- Carries a drive beside a belt wheel, and lets it be drawn away from the wheel to tighten the belt. One part serves two places in a robot arm; 2,000 a year.
- Datum: drive axis; belt wheel toward −x; seat face z = 0.
- First place: a 40 mm servo hangs below, shaft up. Pilot Ø30 × 2.5; two clearance holes for M4 on Ø46, at 45° and 225°.
- Second place: a gearhead stands above, shaft down. Pilot Ø30; four M4 threads on Ø46, at 0°, 90°, 180° and 270°.
- Seat: M4 threads at (±16, ±35). The drive must move 2 mm either way along x.
- A wall to push against faces +x, 29.1 mm from the axis in the first place and 27.6 mm in the second, at y = 39.5 and z = −11. The space beyond it is open down to z = −25.
- Worst belt pull: 335 N.

The two drives share a pilot and a hole circle, which makes one plate possible. The servo has plain holes, so the plate gives it two M4 threads. The gearhead has threads, so the plate gives it four plain holes between them.

It is laser-cut from 4 mm S235, 58 × 90 mm, with a Ø30.3 pilot hole. Four slots with 4 mm travel give the 2 mm either way.

A tab 11 mm wide is bent down past the wall and tapped M4 at z = −11. A jack screw in it presses on the wall and draws the plate back under control; then the slot screws clamp it. If the jack alone took the full pull, the tab's root would see 6 × 335 × 13 / (11 × 4²) = about 150 MPa, which S235 bears. The bend has a 4 mm inner radius, equal to the thickness. Zinc plated.

CAD program (build123d, mm):

```python
"""Motor plate. Takes a 40 mm servo below or the gearhead above; a jack screw in the tab draws the belt taut."""

from math import cos, radians, sin
from types import SimpleNamespace as Sizes
from build123d import *

CLEAR = {2.5: 2.9, 3: 3.4, 4: 4.5, 5: 5.5, 6: 6.6, 8: 9}


def polar(r, angle):
    return r * cos(radians(angle)), r * sin(radians(angle))


def circle_of(d, count, start=0):
    return [polar(d / 2, start + k * 360 / count) for k in range(count)]


def both_sides(*points):
    return [(x, side * y) for x, y in points for side in (-1, 1)]


KEY_4 = Sizes(side=4, length=20, start=11, in_shaft=2.5, in_hub=1.8)
KEY_3 = Sizes(side=3, length=18, start=4, in_shaft=1.8, in_hub=1.4)
FRAME_40 = Sizes(side=40, flange=5, pilot=30, pilot_h=2.5, holes=circle_of(46, 2, 45), screw=4, shaft=8, key=KEY_3, reach=25, shoulder=3, rotor=18, encoder=22)
GEARHEAD = Sizes(ratio=5, length=45, side=42, flange_d=56, flange_t=9, adapter=14, shaft=12, key=KEY_4, reach=32, shoulder=6, port=9, holes=circle_of(46, 4))
MOTOR_PLATE_T, MOTOR_PLATE_X, MOTOR_PLATE_Y, SLOT_TRAVEL = 4, 29, 45, 4
PLATE_SLOTS = both_sides((-16, 35), (16, 35))
TAB_X, TAB_W, TAB_DROP, JACK_Y, JACK_DROP = 37, 11, 18, 39.5, 11
UP = (Align.CENTER, Align.CENTER, Align.MIN)


def outline(points, plane=Plane.XZ):
    """A closed sketch through corners (u, v) or (u, v, radius)."""
    with BuildSketch(plane) as sketch:
        Polygon(*[p[:2] for p in points], align=None)
        for u, v, radius in (p for p in points if len(p) == 3):
            fillet(sketch.vertices().sort_by_distance((u, v, 0))[0], radius)
    return sketch.sketch


def boss(d, z0, z1, at=((0, 0),), plane=Plane.XY, mode=Mode.ADD):
    with Locations(*[plane * Pos(u, v, min(z0, z1)) for u, v in at]):
        Cylinder(d / 2, abs(z1 - z0), align=UP, mode=mode)


def holes(d, z0, z1, at=((0, 0),), plane=Plane.XY):
    boss(d, z0, z1, at, plane, Mode.SUBTRACT)


def motor_plate_blank(tab_end):
    with BuildSketch() as blank:
        Rectangle(2 * MOTOR_PLATE_X, 2 * MOTOR_PLATE_Y)
        with Locations((0, JACK_Y)):
            Rectangle(tab_end, TAB_W, align=(Align.MIN, Align.CENTER))
        fillet(blank.vertices().filter_by_position(Axis.X, -MOTOR_PLATE_X, MOTOR_PLATE_X), 2)
        Circle(FRAME_40.pilot / 2 + 0.15, mode=Mode.SUBTRACT)
        with Locations(*PLATE_SLOTS):
            SlotCenterToCenter(SLOT_TRAVEL, CLEAR[4], mode=Mode.SUBTRACT)
        with Locations(*GEARHEAD.holes):
            Circle(CLEAR[4] / 2, mode=Mode.SUBTRACT)
    return blank.sketch


t = MOTOR_PLATE_T
tab = [(TAB_X - t - 1, 0), (TAB_X, 0, t), (TAB_X, -TAB_DROP), (TAB_X + t, -TAB_DROP), (TAB_X + t, t, 2 * t), (TAB_X - t - 1, t)]
with BuildPart() as plate:
    extrude(motor_plate_blank(TAB_X - t), t)
    extrude(outline(tab, Plane.XZ.offset(-JACK_Y)), TAB_W / 2, both=True)
    holes(4, 0, t, FRAME_40.holes)
    holes(4, TAB_X, TAB_X + t, [(JACK_Y, -JACK_DROP)], Plane.YZ)

result = plate.part
```
